Three planet gears in a small wheel run on pins that a rear wall holds at one end. This piece holds the other ends. Distances are forward from that wall. Angles run anticlockwise from the right, seen from the front.

- Pins: 2.98 mm, radius 21.6, at 90, 210 and 330°. Their 6 mm collars reach forward to 10.7 and their front ends lie at 13.2. Each pushes sideways with 40 N.
- The wall offers three 6 mm reamed holes at radius 16.5, at 30, 150 and 270°. 2.9 mm screws come through them.
- Planets and sun are 23.2 mm across their tips.
- In the centre are a 15 mm bush flange (12.5 to 13.5) and, behind it, the sun's turning 15 mm hub.
- A crank hub turns ahead of 13.5. Its posts sweep outside radius 35, but never enter the sector from 118 to 136°. A ring gear reaches forward to 10.5 and must not tip forward.
- Before the wall is fitted, a key on the rim sets the angle: 3.5 mm wide, radius 42 to 46, at 127°.
- Five a year.

The pins must stay square to the wall, so the plate needs a stiff, exact tie to it. I print plate and three pillars as one solid piece in PETG, front face down, and ream the pin holes.

The plate is 2.5 mm thick, from 10.7 to 13.2. Chamfers of 0.3 mm on the hole and on the pin's end leave 1.9 mm, so a pin bears at 40 / (3 × 1.9) = 7 MPa. The pillars are 8 mm across and stand between the planets, 0.9 mm clear of the sun. Each ends in a 5.9 mm spigot, 2.5 mm long. The spigots pass about 40 × 21.6 / 16.5 = 52 N each to the wall; the screws only clamp.

During assembly, a 15.5 mm bore centres the plate on the bush's flange, and a fork on the rim's key sets its angle. Behind the flange the bore opens to 17 mm, which clears the turning hub by 1 mm.

Most of the plate ends at radius 30.5. One sector runs out to 34.5, in front of the ring gear, and keeps it from tipping. The plate has three windows and an open lower edge.

The model, in build123d:

```python
"""Planet plate. Holds the front ends of the planet pins, and stands on three pillars. Origin on the axis, at its front.

y runs to the rear, and z up. The carrier is the rear wall; its face lies at y = 13.2.
The depths from LEG_Y to WALL_Y count from the wheel's front, and only give the pillars' length.
"""

import math
from build123d import *

PLAY = 0.2  # a side, on printed slides
GAP = 0.3  # between printed layers that pass each other
LEAD_IN = 0.4
LEGS = (90, 210, 330)
BETWEEN = tuple(a - 60 for a in LEGS)
LEG_Y = 14.5  # middle plane of the legs
SPOKE_T = 6
TRAVEL = 90
LINK_T = 2.8  # of each eye
LINK_PASS = 0.7  # between two eyes that pass each other
RUN = 0.1  # play of a reamed hole on a dowel
SPIRAL_T = 5
ARBOR = (10, 4)  # radius and height of the hub round the bush
POST_ANGLE = 112
MODULE = 0.8
RING_TEETH = 81
SUN_TEETH = 27
PLANET_TEETH = (RING_TEETH - SUN_TEETH) // 2
PLANET_FACE = 8
LUG_ARC = 16
PLANET_PIN_D = 3
PIN_COLLAR = (6, 1.8)  # keeps the pin between plate and planet
PLANET_FLOAT = 0.4
THRUST_WASHER = (3.2, 7, 0.5)
ORBIT_R = MODULE * (SUN_TEETH + PLANET_TEETH) / 2
PLATE_T = 2.5
PLATE_R = 30.5
PLATE_SHIELD = (34.5, 105, 215)  # radius and angles of the sector that keeps the ring gear from tipping
PLATE_BORE = 15.5  # centres it on the bush's flange until the carrier goes on
PLATE_RELIEF = (17, 1.7)  # diameter and depth: behind that flange the bore clears the sun gear's hub
PLATE_FORK = 8  # width of the arm that clocks it on the rim's key
PLATE_KEY = (42, 46, 3.5)  # from and to radius, width
PLATE_WINDOWS = (
    ((19, 21.5), (28.5, 11), (17, 5.5), (14, 13)),
    ((-29, 16.5), (-30.5, 8), (-24, 4), (-19, 12)),
    ((-20, 26.5), (-15.5, 18), (-7, 18), (-7, 29.5)),
)
PLATE_NOTCH = (-22, 24)  # z of its top and half width, open toward the bottom
WINDOW_CORNER = 2.5
PILLAR_D = 8
SPIGOT = (6, 2.5)  # on each pillar: its reamed seat in the carrier, and its length
CAP_SCREW_R = 16.5
PILOT_D = 2.3


def polar(radius, angle):
    return radius * math.cos(math.radians(angle)), radius * math.sin(math.radians(angle))


SPOKE_BACK = LEG_Y + SPOKE_T / 2
LINK_Y = SPOKE_BACK + GAP
LINK_FULL = 2 * LINK_T + LINK_PASS
STEP_Y = LINK_Y + LINK_FULL
SPIRAL_Y = STEP_Y + GAP
ARBOR_END = SPIRAL_Y + SPIRAL_T + ARBOR[1]
PLATE_Y = ARBOR_END + GAP
PLANET_Y = PLATE_Y + PLATE_T + PIN_COLLAR[1] + PLANET_FLOAT / 2
WALL_Y = PLANET_Y + PLANET_FACE + PLANET_FLOAT / 2 + THRUST_WASHER[2]
POSTS = tuple(POST_ANGLE + a - LEGS[0] for a in LEGS)
RIB_ARC = 120 - TRAVEL - LUG_ARC
STOP_RIBS = tuple(a + (LUG_ARC + RIB_ARC) / 2 for a in POSTS)
OUTWARD = (Align.MIN, Align.CENTER)


def level(y):
    """A plane seen from the front, at depth y. A negative extrusion runs to the rear."""
    return Plane.XZ.offset(-y)


def sectors(inner, outer, arc, angles, plane):
    """Ring sectors, arc degrees wide about each of the angles."""
    with BuildSketch(plane) as sketch:
        for angle in angles:
            a, b = angle - arc / 2, angle + arc / 2
            with BuildLine():
                ThreePointArc(polar(outer, a), polar(outer, angle), polar(outer, b))
                Line(polar(outer, b), polar(inner, b))
                ThreePointArc(polar(inner, b), polar(inner, angle), polar(inner, a))
                Line(polar(inner, a), polar(outer, a))
            make_face()
    return sketch.sketch


def rims(part, radius, y):
    """The circular edges of that radius at depth y."""
    return [e for e in part.edges().filter_by(GeomType.CIRCLE) if abs(e.radius - radius) < 0.005 and abs(e.arc_center.Y - y) < 0.005]


shield_r, shield_from, shield_to = PLATE_SHIELD
pillar_top = WALL_Y - PLATE_Y
spigot_top = pillar_top + SPIGOT[1]
with BuildPart() as plate:
    with BuildSketch(level(0)):
        Circle(PLATE_R)
    extrude(amount=-PLATE_T)
    extrude(sectors(PLATE_R - 1, shield_r, shield_to - shield_from, [(shield_from + shield_to) / 2], level(0)), amount=-PLATE_T)
    with BuildSketch(level(0)) as windows:
        for corners in PLATE_WINDOWS:
            Polygon(*corners, align=None)
        with Locations((0, PLATE_NOTCH[0])):
            Rectangle(2 * PLATE_NOTCH[1], PLATE_R, align=(Align.CENTER, Align.MAX))
        fillet(windows.vertices(), WINDOW_CORNER)
        Circle(PLATE_BORE / 2)
    extrude(amount=-PLATE_T, mode=Mode.SUBTRACT)
    with BuildSketch(level(PLATE_T)):
        Circle(PLATE_RELIEF[0] / 2)
    extrude(amount=PLATE_RELIEF[1], mode=Mode.SUBTRACT)
    # fork that holds it on the rim's key, in line with the carrier's pin seats
    with BuildSketch(level(0)):
        with PolarLocations(PLATE_R + 1, 1, STOP_RIBS[0]):
            Rectangle(PLATE_KEY[1] - PLATE_R - 1.5, PLATE_FORK, align=OUTWARD)
        with PolarLocations(PLATE_KEY[0] - 2 * PLAY, 1, STOP_RIBS[0]):
            Rectangle(PLATE_FORK, PLATE_KEY[2] + 2 * PLAY, align=OUTWARD, mode=Mode.SUBTRACT)
    extrude(amount=-PLATE_T)
    # seats of the planet pins, and pillars
    with BuildSketch(level(0)):
        with PolarLocations(ORBIT_R, 3, LEGS[0]):
            Circle(PLANET_PIN_D / 2)
    extrude(amount=-PLATE_T, mode=Mode.SUBTRACT)
    with BuildSketch(level(0)):
        with PolarLocations(CAP_SCREW_R, 3, BETWEEN[0]):
            Circle(PILLAR_D / 2)
    extrude(amount=-pillar_top)
    # spigots that keep the planet pins square to the carrier, and pass the plate's share of the torque to it
    with BuildSketch(level(pillar_top)):
        with PolarLocations(CAP_SCREW_R, 3, BETWEEN[0]):
            Circle((SPIGOT[0] - RUN) / 2)
    extrude(amount=-SPIGOT[1])
    chamfer(plate.edges().group_by(Axis.Y)[-1], LEAD_IN)
    with BuildSketch(level(spigot_top)):
        with PolarLocations(CAP_SCREW_R, 3, BETWEEN[0]):
            Circle(PILOT_D / 2)
    extrude(amount=spigot_top - 1.5, mode=Mode.SUBTRACT)
    chamfer(rims(plate, PLANET_PIN_D / 2, PLATE_T) + rims(plate, PLATE_BORE / 2, 0), GAP)

result = plate.part
```
